The battery of a cleaning robot weighs 23 kg and must come out to the rear on slides, for dealers to exchange. This part carries it.

Coordinates: x from the middle, y rearward from the drive axle, z from the floor, drawer shut.
- Battery: 245 wide, 330 long, 185 high, with its lower edges chamfered by 3 mm; underside at z = 224, front face at y = -150.
- Its plug, 52 x 20 mm, sticks out of the front face at z = 330 and must stay free.
- Slides: mounting faces at x = ±128, M4 screws at y = -120 and 125, z = 268.
- Battery door: lies against a face at y = 188. Its M5 screws are at x = ±96, z = 245, and those of its pull handle at x = ±96, z = 300.
- The battery must not shift when the robot brakes or the drawer hits its stop.
- The bay's roof is at z = 422.

1,200 a year, in a damp bay.

An open tray with four upturned sides suits this job, and comes from one 2 mm S235 blank, laser cut and bent. The corners stay open, so there is nothing to weld along them. The finished tray is powder coated, since bare S235 would rust in the damp bay.

The sides stand at x = ±128, flat against the slides, and rise to z = 288, 20 mm above the screws. Inside they leave 3.5 mm beside the battery, enough for the low heads of the M4 screws.

Lengthwise the battery touches the front side, which is only 26 mm high inside, so that the plug stays well clear. That side holds it when the robot brakes. The rear side leaves 6 mm behind the battery for rubber pads, which press it forward and hold it when the drawer hits its stop.

The rear side rises to z = 315, since it also carries the door and the pull handle. Their four holes are 5.5 mm. Behind the door's two, square M5 weld nuts 4.2 mm high take its screws, and their threads are plugged for the coat. The handle is tapped, and its screws go in from inside. Nuts and screw heads fit in the 6 mm behind the battery.

A window of 160 x 230 mm lightens the floor. The battery's case is stiff and rests on the rim, which is about 46 mm wide along both slides.

The model, in build123d:

```python
"""Drawer."""

import math
from build123d import *

CUT = Mode.SUBTRACT
SIDES = (-1, 1)
DOOR_SEAT_Y = 188
DOOR_SCREWS, DOOR_GRIP = (tuple((s * 96, z) for s in SIDES) for z in (245, 300))
BATTERY = (245, 330, 185)
BATTERY_Y = 15
DRAWER_X = 128
DRAWER_Z = 222
DRAWER_T = 2
SLIDE_Z = 268
DRAWER_SCREWS = (-120, 125)


def spot(axis, u, v, at):
    """A point of a sketch across an axis: across "x" it is drawn in (y, z), across "y" in (x, z), across "z" in (x, y)."""
    return Vector(*{"x": (at, u, v), "y": (u, at, v), "z": (u, v, at)}[axis])


def box_corners(u0, u1, v0, v1, r=0):
    return ((u1, v0, r), (u1, v1, r), (u0, v1, r), (u0, v0, r))


def runs(corners, inset=0):
    """The straights (two points) and arcs (five points) of an outline of corners (u, v, radius), set in by inset."""
    points = [Vector(c[0], c[1]) for c in corners]
    turn = math.copysign(1, sum(a.cross(b).Z for a, b in zip(points, points[1:] + points[:1])))
    bends = []
    for k, corner in enumerate(corners):
        a, b = (points[k] - points[k - 1]).normalized(), (points[(k + 1) % len(points)] - points[k]).normalized()
        angle = math.atan2(a.cross(b).Z, a.dot(b))
        tip = points[k] + Vector(-a.Y - b.Y, a.X + b.X) * (turn * inset / (1 + a.dot(b)))
        r = corner[2] if len(corner) > 2 else 0
        if not r:
            bends.append([tip])
            continue
        r = max(r - inset * turn * math.copysign(1, angle), min(r, 2))
        start = tip - a * (r * math.tan(abs(angle) / 2))
        centre = start + Vector(-a.Y, a.X) * math.copysign(r, angle)
        bends.append([centre + (start - centre).rotate(Axis.Z, math.degrees(angle) * i / 4) for i in range(5)])
    found = []
    for k, bend in enumerate(bends):
        found += [bend] if len(bend) > 1 else []
        straight = [bend[-1], bends[(k + 1) % len(bends)][0]]
        found += [straight] if (straight[1] - straight[0]).length > 1e-6 else []
    return found


def outline(axis, at, corners, inset=0):
    place = lambda p: spot(axis, p.X, p.Y, at)
    return Wire([Edge.make_line(*map(place, run)) if len(run) == 2 else Edge.make_three_point_arc(*map(place, run[::2])) for run in runs(corners, inset)])


def prism(axis, span, corners, mode=Mode.ADD, inset=0, draft=0):
    """Extrudes an outline of corners from span[0] to span[1]; with draft it narrows on the way."""
    if draft:
        far = inset + abs(span[1] - span[0]) * math.tan(math.radians(draft))
        add(Solid.make_loft([outline(axis, span[0], corners, inset), outline(axis, span[1], corners, far)], ruled=True), mode=mode)
    else:
        extrude(Face(outline(axis, span[0], corners, inset)), amount=abs(span[1] - span[0]), dir=spot(axis, 0, 0, span[1] - span[0]).normalized(), mode=mode)


def pins(axis, span, d, points=((0, 0),), mode=Mode.ADD, draft=0):
    """Round pins of diameter d at span[0]; with draft they narrow toward span[1]."""
    length, way = abs(span[1] - span[0]), spot(axis, 0, 0, span[1] - span[0]).normalized()
    with Locations(*(Plane(spot(axis, u, v, span[0]), z_dir=way) for u, v in points)):
        if draft:
            Cone(d / 2, d / 2 - length * math.tan(math.radians(draft)), length, align=(Align.CENTER, Align.CENTER, Align.MIN), mode=mode)
        else:
            Cylinder(d / 2, length, align=(Align.CENTER, Align.CENTER, Align.MIN), mode=mode)


def holes(axis, span, d, points=((0, 0),), draft=0):
    pins(axis, span, d, points, CUT, draft)


def folded(axis, span, path, t, r=None, mode=Mode.ADD):
    """Sheet t thick along a centre line of corners (u, v), bent at the inside radius r, and extruded over span."""
    points, r = [Vector(*p) for p in path], r or t
    ways = [(b - a).normalized() for a, b in zip(points, points[1:])]
    def face(side):
        for point, a, b in zip(points, ways[:1] + ways, ways + ways[-1:]):
            corner, turn = point + Vector(-a.Y - b.Y, a.X + b.X) * (side * t / 2 / (1 + a.dot(b))), a.cross(b).Z
            yield corner.X, corner.Y, 0 if abs(turn) < 1e-9 else r if turn * side > 0 else r + t
    prism(axis, span, (*face(1), *list(face(-1))[::-1]), mode)


def grid(us, vs):
    return tuple((u, v) for u in us for v in vs)


side, floor, (y0, y1) = DRAWER_X - DRAWER_T / 2, DRAWER_Z + DRAWER_T / 2, (BATTERY_Y - (BATTERY[1] + DRAWER_T) / 2, DOOR_SEAT_Y - 1)  # the pads press the pack against the front lip
with BuildPart() as drawer:
    folded("y", (y0 + 6, y1 - 6), ((-side, 288), (-side, floor), (side, floor), (side, 288)), DRAWER_T)
    folded("x", (-121, 121), ((y0, 250), (y0, floor), (y1, floor), (y1, 315)), DRAWER_T)
    prism("z", (DRAWER_Z, DRAWER_Z + DRAWER_T), box_corners(-80, 80, -100, 130, 25), CUT)
    holes("x", (-DRAWER_X, DRAWER_X), 4.5, grid(DRAWER_SCREWS, (SLIDE_Z,)))
    holes("y", (y1 - 1, y1 + 1), 5.5, DOOR_SCREWS + DOOR_GRIP)

result = drawer.part
```
